The electronics of a pressure regulator stand on an aluminium deck and need a cover that carries plugs and keys. Heights are from the deck; x, y are from its centre, with the front at −y.
- Deck: 50 × 50 mm, with M3 threads on 41 × 41 mm. A groove 1.8 mm wide and 2.2 mm deep, to suit your rim, holds a rubber ring 1.5 mm high that works at 1.2 mm.
- Contents: a valve base 44 mm wide and 3.4 mm high, and over it parts 43 mm wide up to 53 mm high. Above them is a key board with its top at 57.5 mm, screwed at (±18, 3.5) and (0, −15.5).
- Two M12 × 1 A-coded male connectors at (±9.5, 7.5), each with four pins down to the key board.
- Three 5.6 mm rubber keys at x = −13, 0 and 13, y = −6.5, on a mat pressed against the roof.
- A 24 × 12 mm display behind the front, centred at 28.6 mm.
- IP65, 10 to 45 °C. It must fit one way only.
- Nothing above 99 mm; 10,000 a year.

Every separate connector would be one more joint to seal, so the M12 barrels are moulded in one with the cover, round their brass pins. PC-ABS is tough enough for plugs and knocks, and 10,000 a year pays for a mould with slides. Flats 11.4 mm across the barrels carry the seam of the thread's slides, so any flash stays below the thread's crests.

Walls are 2.5 mm with 0.6° of draft; the roof is 3 mm, as it bears the plugs. At each corner the inside leaves a tube round the screw. The seal runs inside these tubes, so the screws need no seals. Notches 4 mm deep sink their heads.

A tongue 1 mm high enters the 2.2 mm groove and leaves the ring its 1.2 mm. The rim lands on the deck, so screw torque doesn't set the squeeze. One inner corner of the tongue has a 2.5 mm radius, the others 4.5 mm, which allows one position only.

The front is recessed for a window and, over its edges, a label. Three bosses, 7 mm long, hold the key board.

The model, in FreeCAD:

```python
"""Cover."""

import math

import FreeCAD as App
import Part
from FreeCAD import Vector

COVER_H = 67.5
DRAFT = 1
MOULD_DRAFT = 0.6
M3_CLEAR = 3.4
COVER, COVER_R, COVER_WALL, COVER_PITCH, NOTCH, NOTCH_H, NOTCH_R = 50, 4.5, 2.5, 41, 15.5, 4, 2
ROOF_T = 3  # bears the plugs
CEILING = COVER_H - ROOF_T
TUBE_BORE = 5.6
TUBE_L = 55
TONGUE_W = 1.4
TONGUE_H = 1
ODD_CORNER_R = 2.5  # one corner of the tongue differs, so that the cover goes on one way only
LABEL, LABEL_T, LABEL_R, LABEL_Z, WINDOW, WINDOW_Z = (29, 30.5), 0.25, 0.8, 22.8, (23, 9.5), 28.6
PANE, PANE_T = (27, 13.5), 0.75
KEY_D = 5.6
KEY_PITCH = 13
KEY_Y = -6.5
KEY_PLAY = 0.4
MAT_CELL = (11.4, 9)
MAT_WALL = 1.6
MAT = (2 * KEY_PITCH + MAT_CELL[0] + 2 * MAT_WALL, MAT_CELL[1] + 2 * MAT_WALL)
M12_D = 12
M12_H = 12
M12_FLATS = 11.4
M12_CUP = 8.2
M12_CUP_H = 10
M12_KEY = (1.4, 0.9)
M12_NOSE, M12_NOSE_L = 10.6, 1.5  # under the root of the thread
M12_PITCH, M12_Y, PIN_D, PIN_CIRCLE, PIN_SUNK = 19, 7.5, 1, 5, 2.5
M12_FLOOR, PIN_L, PIN_COLLAR = 3, 22.5, (1.5, 0.6)
M12_TOP = COVER_H + M12_H
SCREW_BOSS = 5
SCREW_PILOT = 1.8
KEY_BOARD_DROP = 7
KEY_SCREWS = [(-18, 3.5), (18, 3.5), (0, -15.5)]
SIDES = (-1, 1)


def corners(dx, dy):
    return [(i * dx / 2, j * dy / 2) for i in SIDES for j in SIDES]


COVER_SCREWS = corners(COVER_PITCH, COVER_PITCH)
KEYS, CONNECTORS = [(i * KEY_PITCH, KEY_Y) for i in (-1, 0, 1)], [(s * M12_PITCH / 2, M12_Y) for s in SIDES]
CONTACTS = [
    (PIN_CIRCLE / 2 * math.cos(math.radians(45 + 90 * i)), PIN_CIRCLE / 2 * math.sin(math.radians(45 + 90 * i)))
    for i in range(4)
]
CONTACT_HOLES = [(x + dx, y + dy) for x, y in CONNECTORS for dx, dy in CONTACTS]


def slope(length, degrees):
    return length * math.tan(math.radians(degrees))


COVER_FRONT = App.Placement(Vector(0, -COVER / 2, 0), App.Rotation(Vector(1, 0, 0), 90 - MOULD_DRAFT))


def outline(points, z):
    """A closed wire at height z through right-angled corners, each (x, y, radius)."""
    edges = []
    for i, (x, y, r) in enumerate(points):
        before, after = points[i - 1], points[i + 1 - len(points)]
        p, q = Vector(x, y, z), Vector(after[0], after[1], z)
        u = (Vector(before[0], before[1], z) - p).normalize()
        v = (q - p).normalize()
        if r > 0:
            middle = p + (u + v) * (r * (1 - math.sqrt(0.5)))
            edges.append(Part.Arc(p + u * r, middle, p + v * r).toShape())
        edges.append(Part.LineSegment(p + v * r, q - v * after[2]).toShape())
    return Part.Wire(edges)


def rectangle(width, height, r, x, y, z):
    """A rounded rectangle centred on (x, y)."""
    w, h = width / 2, height / 2
    return outline([(x - w, y - h, r), (x + w, y - h, r), (x + w, y + h, r), (x - w, y + h, r)], z)


def tapered_block(width, depth, r, x, y, z, height, degrees):
    """A block that narrows from z on; a negative height goes down."""
    inset = slope(abs(height), degrees)
    start = rectangle(width, depth, r, x, y, z)
    end = rectangle(width - 2 * inset, depth - 2 * inset, max(r - inset, 0), x, y, z + height)
    return Part.makeLoft([start, end], True, True)


def cover_room(grow=0, z=0):
    """The outline of the room in the cover, at its rim."""
    wall, tube = COVER / 2 - COVER_WALL + grow, COVER_PITCH / 2 - COVER_R + grow
    r, tube_r, odd_r = 1.5 + grow, COVER_R - grow, ODD_CORNER_R - grow
    return outline(
        [
            (wall, -tube, r),
            (wall, tube, r),
            (tube, tube, tube_r),
            (tube, wall, r),
            (-tube, wall, r),
            (-tube, tube, odd_r),
            (-wall, tube, r),
            (-wall, -tube, r),
            (-tube, -tube, tube_r),
            (-tube, -wall, r),
            (tube, -wall, r),
            (tube, -tube, tube_r),
        ],
        z,
    )


def make_cover_room():
    return Part.makeLoft([cover_room(), cover_room(-slope(CEILING, MOULD_DRAFT), CEILING)], True, True)


COLLAR_Z = M12_H - M12_CUP_H - M12_FLOOR / 2  # over the roof's top
PIN_Z = M12_H - PIN_SUNK - PIN_L


def make_pin():
    pin = Part.makeCylinder(PIN_D / 2, PIN_L)
    collar = Part.makeCylinder(PIN_COLLAR[0] / 2, PIN_COLLAR[1], Vector(0, 0, COLLAR_Z - PIN_Z - PIN_COLLAR[1] / 2))
    return pin.fuse(collar)


cover = tapered_block(COVER, COVER, COVER_R, 0, 0, 0, COVER_H, MOULD_DRAFT)
room = make_cover_room()

# walls behind the corner notches
size = COVER / 2 - NOTCH + 0.8
pitch = 2 * (NOTCH - COVER_WALL) + size
walls = [
    tapered_block(size, size, NOTCH_R + COVER_WALL, x, y, CEILING, -NOTCH_H, DRAFT) for x, y in corners(pitch, pitch)
]

# ribs that locate the key mat
ribs = [tapered_block(2.9, 1.4, 0, s * (MAT[0] + 3) / 2, KEY_Y, CEILING, -NOTCH_H, DRAFT) for s in SIDES]
room = room.cut(walls + ribs)

pitch = 2 * NOTCH + COVER / 2
notches = [
    tapered_block(COVER / 2, COVER / 2, NOTCH_R, x, y, COVER_H, -NOTCH_H, DRAFT) for x, y in corners(pitch, pitch)
]
cover = cover.cut(notches).removeSplitter()
cover = cover.makeFillet(0.4, [e for e in cover.Edges if e.BoundBox.ZMin > COVER_H - 0.01])
cover = cover.cut(room)

holes = []
for x, y in COVER_SCREWS:
    holes.append(Part.makeCone(TUBE_BORE / 2, TUBE_BORE / 2 - slope(TUBE_L, MOULD_DRAFT), TUBE_L, Vector(x, y, 0)))
    clear_l = COVER_H - TUBE_L
    holes.append(
        Part.makeCone(M3_CLEAR / 2, M3_CLEAR / 2 + slope(clear_l, MOULD_DRAFT), clear_l, Vector(x, y, TUBE_L))
    )
for x, y in KEYS:
    holes.append(Part.makeCylinder((KEY_D + KEY_PLAY) / 2, ROOF_T, Vector(x, y, CEILING)))
cover = cover.cut(holes)

# connector barrels
for x, y in CONNECTORS:
    barrel_h = M12_H - M12_NOSE_L
    barrel = Part.makeCylinder(M12_D / 2, barrel_h, Vector(x, y, COVER_H))
    barrel = barrel.common(
        Part.makeBox(M12_FLATS, 2 * M12_D, barrel_h, Vector(x - M12_FLATS / 2, y - M12_D, COVER_H))
    )
    nose = Part.makeCone(M12_NOSE / 2, M12_NOSE / 2 - 0.15, M12_NOSE_L, Vector(x, y, M12_TOP - M12_NOSE_L))
    cup_z = M12_TOP - M12_CUP_H
    cup = Part.makeCone(M12_CUP / 2, M12_CUP / 2 + slope(M12_CUP_H, MOULD_DRAFT), M12_CUP_H, Vector(x, y, cup_z))
    # the A key
    key = Part.makeBox(
        M12_KEY[0],
        2 * M12_KEY[1],
        M12_CUP_H - 1,
        Vector(x - M12_KEY[0] / 2, y + M12_CUP / 2 - M12_KEY[1], cup_z),
    )
    core_h = cup_z - M12_FLOOR - CEILING
    core = Part.makeCone(M12_CUP / 2, M12_CUP / 2 - slope(core_h, 2), core_h, Vector(x, y, CEILING))
    cover = cover.fuse(barrel).fuse(nose).cut(cup).fuse(key).cut(core)

pin = make_pin()
cover = cover.cut([pin.translated(Vector(x, y, COVER_H + PIN_Z)) for x, y in CONTACT_HOLES])

# tongue that locates the cover and presses its seal
down = Vector(0, 0, -TONGUE_H)
tongue = Part.Face(cover_room(TONGUE_W)).extrude(down).cut(Part.Face(cover_room()).extrude(down))
cover = cover.fuse(tongue)

for x, y in KEY_SCREWS:
    foot = Vector(x, y, CEILING - KEY_BOARD_DROP)
    cover = cover.fuse(Part.makeCone(SCREW_BOSS / 2 - 0.1, SCREW_BOSS / 2, KEY_BOARD_DROP, foot))
    cover = cover.cut(Part.makeCylinder(SCREW_PILOT / 2, KEY_BOARD_DROP - 1, foot))

for size, z, depth in ((LABEL, LABEL_Z, LABEL_T), (PANE, WINDOW_Z, LABEL_T + PANE_T), (WINDOW, WINDOW_Z, COVER_WALL + 1)):
    profile = Part.Face(rectangle(size[0] + 0.3, size[1] + 0.3, LABEL_R, 0, z, -depth))
    pocket = profile.extrude(Vector(0, 0, depth + 1))
    cover = cover.cut(pocket.transformed(COVER_FRONT.toMatrix()))

result = cover.removeSplitter()
Part.show(result)
```
